Requirements for a brace between a castor's shelf and the bulkhead of a warehouse truck:

1. The shelf is a horizontal plate 12 thick and 240 wide, which sticks out 353 to the rear from the vertical bulkhead. The two meet at a right angle.
2. The castor's axis is 145 behind the bulkhead. Its wheel pushes up with 3 kN, at up to 180 from the bulkhead.
3. Measured outward from the castor's axis, an oil tank ends at 75 and a side panel begins at 114. The shelf's edge is at 100. The brace has to stand between tank and shelf edge.
4. It must stiffen the shelf against this push for the life of the truck, indoors.
5. One each side, 60 trucks a year.

Unbraced, the shelf's root would see 540 N m on a section only 12 deep, about 94 MPa, and it would spring with every floor joint. A web standing on edge cures that with little steel.

I cut it by laser from 10 mm S355 and weld it to shelf and bulkhead. Ten millimetres fits the 25 wide strip between tank and shelf edge and leaves room for the weld beads. It is 200 high at the bulkhead, where the moment is greatest: even alone it would carry the 540 N m at 8 MPa. It runs 250 along the shelf, well past the castor's axis.

The free edge slopes between the two ends, since the moment fades toward the rear. Both ends stop at a blunt edge, 25 and 20 wide, so that the welds do not end on a thin point. The plate is flat and symmetric, so the same part fits both sides.

CAD program (build123d, mm):

```python
"""Shelf gusset."""

from build123d import *

CHEEK_T = 10


def contour(corners, plane=Plane.XY):
    """A sketch through corners (u, v) or (u, v, radius)."""
    points = [c[:2] for c in corners]
    turn = sum(a[0] * b[1] - b[0] * a[1] for a, b in zip(points, points[1:] + points[:1]))
    with BuildSketch(plane) as outline:
        Polygon(*points[::1 if turn > 0 else -1], align=None)
        for u, v, radius in (c for c in corners if len(c) > 2):
            fillet(outline.vertices().sort_by_distance((u, v, 0))[0], radius)
    return outline.sketch


with BuildPart() as plate:
    extrude(contour([(0, 0), (0, 200), (-25, 200), (-250, 20), (-250, 0)], Plane.XZ), CHEEK_T / 2, both=True)

result = plate.part
```
